The cover is what people see of this window actuator, and what the dealer removes for repairs. It closes the motor box to IP44 and hangs in the sun. Number a year: 4,000.

Heights are from the box's mounting face, x from its middle.
- Lower shell: joint at 33 mm, outline 160 x 55 mm with 3.5 mm corners and a 3.8 mm wall. In the middle of that wall runs a groove 1.3 mm wide and 2.5 mm deep, with a 1.5 mm sponge cord to be squeezed to 1 mm.
- Inside: leads and sockets reach up to 73 mm.
- Two posts at x = ±73, on the middle line, top at 71 mm, threaded M3. The screws are M3 x 8 with 1 mm seals, and their heads must lie below the surface.
- An M4 countersunk sealing screw, head 9 mm, enters the end at +x, 52.5 mm high.

The whole box may be 85 mm deep.

ASA keeps its colour in the sun and moulds well, so the cover is one ASA moulding with 3 mm walls.

Leads up to 73 mm put the inside of the roof at 74 mm and the outside at 77. The sides lean 1 degree for the mould, and the top edge is rounded to 2 mm.

The seal needs a defined squeeze. A tongue 1 mm wide and 1.5 mm high runs round the rim and enters the 2.5 mm groove, which leaves the cord its 1 mm when the rims meet.

At each post a boss comes down from the roof to 71 mm and rests on it, so tightening the screw can't bend the roof. A recess 7 mm wide and 4 mm deep hides seal and head. It leaves 2 mm of floor, and 5 mm of screw in the post.

The end wall has a countersunk hole for the sealing screw. It is the only feature here that needs a slide in the mould.

CAD program (CadQuery, mm):

```python
"""Cover."""

from math import radians, tan
import cadquery as cq

BOX_L = 160
BOX_H = 55
BOX_D = 77
BOX_R = 3.5
SEAM_Z = 33
SEAM_V = 0.3
COVER_EDGE = 2
WALL, BASE_WALL, DRAFT = 3, 3.8, 1
SLOPE = tan(radians(DRAFT))
TONGUE_W = 1
TONGUE_H = 1.5
COVER_SCREW_X, COVER_RECESS, COVER_RECESS_DEEP, POST_TOP = 73, 7, 4, 71
PLUG_Z = 52.5
PLUG_HEAD = 9
PLUG_SCREW_X = BOX_L / 2 - (PLUG_Z - SEAM_Z) * SLOPE


def level(z):
    return cq.Workplane("XY", origin=(0, 0, z))


def rounded_rect(length, width, radius):
    return cq.Sketch().rect(length, width).vertices().fillet(radius).reset()


def box_outline(z, inset=0):
    """The motor box's section at depth z, drafted both ways from the seam."""
    lean = abs(z - SEAM_Z) * SLOPE
    return rounded_rect(BOX_L - 2 * (inset + lean), BOX_H - 2 * (inset + lean), max(BOX_R - inset - lean, 1))


def rim_band(wide, height):
    """A band round the seam, in the middle of the base's wall."""
    outer, inner = (
        level(SEAM_Z)
        .placeSketch(rounded_rect(BOX_L - 2 * inset, BOX_H - 2 * inset, BOX_R - inset))
        .extrude(height)
        for inset in ((BASE_WALL - wide) / 2, (BASE_WALL + wide) / 2)
    )
    return outer.cut(inner)


def countersink(plane, head, hole, deep):
    """A 90 degree countersunk hole that goes down against the plane's y direction."""
    return (
        cq.Workplane(plane)
        .polyline([(0, -deep), (hole / 2, -deep), (hole / 2, (hole - head) / 2), (head / 2 + 0.5, 0.5), (0, 0.5)])
        .close()
        .revolve(360, (0, 0, 0), (0, 1, 0))
    )


cover = (
    level(SEAM_Z)
    .placeSketch(box_outline(SEAM_Z))
    .extrude(BOX_D - SEAM_Z, taper=DRAFT)
    .faces(">Z").edges().fillet(COVER_EDGE)
    .faces("<Z").edges().chamfer(SEAM_V)
)

cavity = (
    level(SEAM_Z)
    .placeSketch(
        box_outline(SEAM_Z, WALL),
        box_outline(BOX_D - WALL, WALL).moved(cq.Location((0, 0, BOX_D - WALL - SEAM_Z))),
    )
    .loft(ruled=True)
)
cover = (
    cover.cut(cavity)
    .edges(cq.selectors.BoxSelector((-BOX_L, -BOX_H, BOX_D - WALL - 0.01), (BOX_L, BOX_H, BOX_D - WALL + 0.01)))
    .fillet(0.8)
)

tongue = rim_band(TONGUE_W, -TONGUE_H).faces("<Z").edges().chamfer(0.2)
cover = cover.union(tongue)

screws = [(-COVER_SCREW_X, 0), (COVER_SCREW_X, 0)]
post = cq.Solid.makeCone(COVER_RECESS / 2 + 1.7, COVER_RECESS / 2 + 1.9, BOX_D - WALL - POST_TOP)
posts = level(POST_TOP).pushPoints(screws).eachpoint(lambda loc: post.moved(loc), True)
cover = (
    cover.union(posts)
    .copyWorkplane(level(BOX_D))
    .pushPoints(screws)
    .cboreHole(2 * 1.7, COVER_RECESS, COVER_RECESS_DEEP, depth=BOX_D - POST_TOP)
)

seat = cq.Plane(origin=(PLUG_SCREW_X, 0, PLUG_Z), xDir=(0, 1, 0), normal=(0, 0, -1))  # this screw ties the cover's end to the post at +x
cover = cover.cut(countersink(seat, PLUG_HEAD, 4.5, WALL + 1))

result = cover
```
